Green position light, front arms: please design the window. All sizes in mm from the motor's axis and the pod's lower rim, z up, with 0° pointing outward along the arm.

The pod's wall lies between radius 11.3 and 12.5. Its opening spans 50° to each side and runs from the rim up to z 3. Above it the pod has a brow that stands out to radius 13.6. From below, a flat flange closes the pod at z 0 and holds the window in.

The lamp hangs under a small board whose underside is at z 2.4, inside the pod near 0°. Its light should leave over the whole width of the opening. Screw cups of Ø5.5 stand at radius 8.2, at 90° to each side.

No load but knocks in a bag and sunlight. Quantity: two per aircraft, 60,000 a year.

The window has to pass light and take knocks, so it is smoked polycarbonate, injection moulded, and glued into the pod.

Its curved front is 3 mm high and spans 49.5° to each side, which leaves about 0.1 mm at each end of the opening. It runs from radius 11.3 to 13.3. That is 0.8 mm proud of the pod's wall, so light also leaves sideways, yet 0.3 mm behind the brow's edge, which takes the knocks.

A flat tongue, 1.2 mm thick and 30° to each side, reaches inward to radius 5.5. It lies under the lamp and leads its light outward to the front. Between tongue and board 1.2 mm remain for the lamp, and the tongue stays well clear of the screw cups. The flange below holds everything up, so the lens needs no hooks and opens in a plain two-part mould.

The model, in CadQuery:

```python
"""Front lens."""

import cadquery as cq

WALL = 1.2
POD_D = 25
LENS_H = 3
LENS_ANGLE = 50


def sector(r0, r1, angle, z0, z1):
    """Part of a ring, angle to each side of +x."""
    return (
        cq.Workplane("XZ")
        .moveTo(r0, z0)
        .rect(r1 - r0, z1 - z0, centered=False)
        .revolve(2 * angle, (0, 0, 0), (0, 1, 0))
        .rotate((0, 0, 0), (0, 0, 1), -angle)
    )


def make_front_lens():
    lens = sector(POD_D / 2 - WALL, POD_D / 2 + 0.8, LENS_ANGLE - 0.5, 0, LENS_H)
    return lens.union(sector(5.5, POD_D / 2, 30, 0, 1.2))  # light guide under the lamp


result = make_front_lens()
```
